Each pinion in a robot's wrist drive runs in a pair of tapered roller bearings, which need a light, definite preload. This part goes under the rear bearing's outer ring and sets it.

- Seat in an aluminium casting: bore 42 mm, 46.47 deep from the front face.
- Bearings and the spacer between them: 44.0 long together, nominally. A plate presses the front outer ring flush with the face.
- Wanted: 0.03 mm of preload, though seat depth and bearing widths each vary by more than that.
- The rear outer ring's back face reaches from radius 16.9 to 21.
- Behind the seat's floor is a seal's bore, 35 across, with a 0.5 chamfer.
- Thrust up to 5 kN. Grease all round.
- 1,200 a year, three in each robot.

The nominal thickness follows from the stack: 46.47 − 44.0 + 0.03 = 2.50 mm. No fixed ring would hold 0.03 mm against the spread of casting and bearings, so each one is ground to the sizes measured at its place.

That makes a plain flat ring the right form: cut by laser from C45 sheet, then ground on both faces. Steel keeps its thickness under load and grinds cleanly.

The outside is 41.6 mm, so the ring drops into the 42 bore without wedging. The inside is 35.2, just clear of the seal's bore. It supports about four-fifths of the back of the bearing ring. On the casting's floor, outside the chamfer, about 340 mm² bear the thrust: 5,000 / 340 = 15 MPa, which aluminium stands without creeping away from the setting.

CAD program (FreeCAD, mm):

```python
"""Cup spacer. Z = 0 is its face on the seat's floor; Z points to the casting's front face."""

import FreeCAD as App
import Part
from FreeCAD import Vector

CUP_SPACER = (17.6, 20.8, 2.5)

inner, outer, wide = CUP_SPACER
result = Part.makeCylinder(outer, wide).cut(Part.makeCylinder(inner, wide))
Part.show(result)
```
